Signal lights on a driving robot must be visible from the end and from the side. This part closes a window that wraps a rounded corner of the skirt, and spreads the light of an LED strip behind it.

- Skirt: 1.5 mm sheet, outside corner radius 45 mm.
- Window, heights above the floor: 135 to 152 mm. It runs 62 mm along the end and 51 mm along the side, from where the curve meets each flat.
- Near each end the lower edge drops to 130.5 mm, between 11 and 27 mm from the window's tip. From there the end slopes up and outward to the tip at 152 mm.
- The part is fitted from inside, moving diagonally out toward the corner, and finishes flush with the sheet.
- A self-adhesive strip, 10 mm high and 2 mm thick, sticks to its back.
- Part and strip have 8 mm behind the sheet.
- 240 a year, indoors.

It has to show light round a corner, sit flush and go in from behind. I print it in translucent resin: the shape wraps a curve and has a step all round, and 240 a year don't call for a mould.

The front layer is 1.5 mm thick, like the sheet, and fills the window with 0.25 mm of play above and below. At both ends it is 2 mm short. The lens moves diagonally, so while one leg passes through 1.5 mm of sheet it also slides 1.5 mm sideways; with tight ends it would jam.

Behind the sheet a 2 mm layer reaches at least 4 mm past the window. It stops the lens from passing through, gives the adhesive a land and hides the end gaps. Its smooth inner face takes the LED strip. Lens and strip together use 4 of the 8 mm.

The model, in OpenSCAD:

```openscad
// Right light lens. z is the height above the floor; x and y are measured from the robot's middle.

$fn = 192;

WIDTH = 570;
LENGTH = 830;
CORNER = 45;
SHEET = 1.5;
SKIRT_Z = 28;
SHELF_Z = 167.5;
LIGHT_Z = [130.5, 135, 152];
LIGHT_RUN = [62, 51];  // along the end and along the side, from the corner's tangent
LIGHT_FOOT = [11, 27, 31];
CORNER_AT = [WIDTH / 2 - CORNER, CORNER - LENGTH / 2];

hand = 1;  // -1 for the left lens
eps = 0.01;

// The body's outline, moved inward by step.
module outline(step) {
    offset(r = CORNER - step)
        square([WIDTH - 2 * CORNER, LENGTH - 2 * CORNER], center = true);
}

// The part of the body's outline, as a wall, that lies in a box.
module wrap(x0, x1, y0, y1, z0, z1, inset = 0, thick = SHEET) {
    translate([0, 0, z0])
        linear_extrude(z1 - z0)
            intersection() {
                difference() {
                    outline(inset);
                    outline(inset + thick);
                }
                translate([x0, y0])
                    square([x1 - x0, y1 - y0]);
            }
}

// One leg of the light's window, with its foot; way is the direction it runs in.
module light_leg(run, way, play, short) {
    foot = LIGHT_Z[0] + play;
    low = LIGHT_Z[1] + play;
    top = LIGHT_Z[2] - play;
    points = [
        [-eps, low],
        [run - LIGHT_FOOT[2] + play, low],
        [run - LIGHT_FOOT[1] + play, foot],
        [run - LIGHT_FOOT[0] - short, foot],
        [run - short, top],
        [-eps, top]
    ];
    linear_extrude(15)
        polygon([for (p = points) [way * p[0], p[1]]]);
}

// The cut-out that wraps the corner at +x, -y: a strip with a foot at each end.
module light_window(play = 0, short = 0) {
    low = LIGHT_Z[1] + play;
    top = LIGHT_Z[2] - play;

    translate([CORNER_AT[0], CORNER_AT[1] - CORNER - 5, low])
        cube([CORNER + 5, CORNER + 5, top - low]);

    // along the end at -y
    translate([CORNER_AT[0], -LENGTH / 2 + 10, 0])
        rotate([90, 0, 0])
            light_leg(LIGHT_RUN[0], -1, play, short);

    // along the side at +x
    translate([WIDTH / 2 - 10, CORNER_AT[1], 0])
        rotate([90, 0, 90])
            light_leg(LIGHT_RUN[1], 1, play, short);
}

module lens() {
    // the pane, flush with the skirt, sunk by eps into the flange
    intersection() {
        wrap(0, WIDTH, -LENGTH, 0, SKIRT_Z, SHELF_Z, thick = SHEET + eps);
        light_window(0.25, 2);
    }
    // the flange behind the skirt
    wrap(CORNER_AT[0] - LIGHT_RUN[0] - 4, WIDTH,
         -LENGTH, CORNER_AT[1] + LIGHT_RUN[1] + 4,
         LIGHT_Z[0] - 4, LIGHT_Z[2] + 4, SHEET, 2);
}

mirror([hand < 0 ? 1 : 0, 0, 0])
    lens();
```
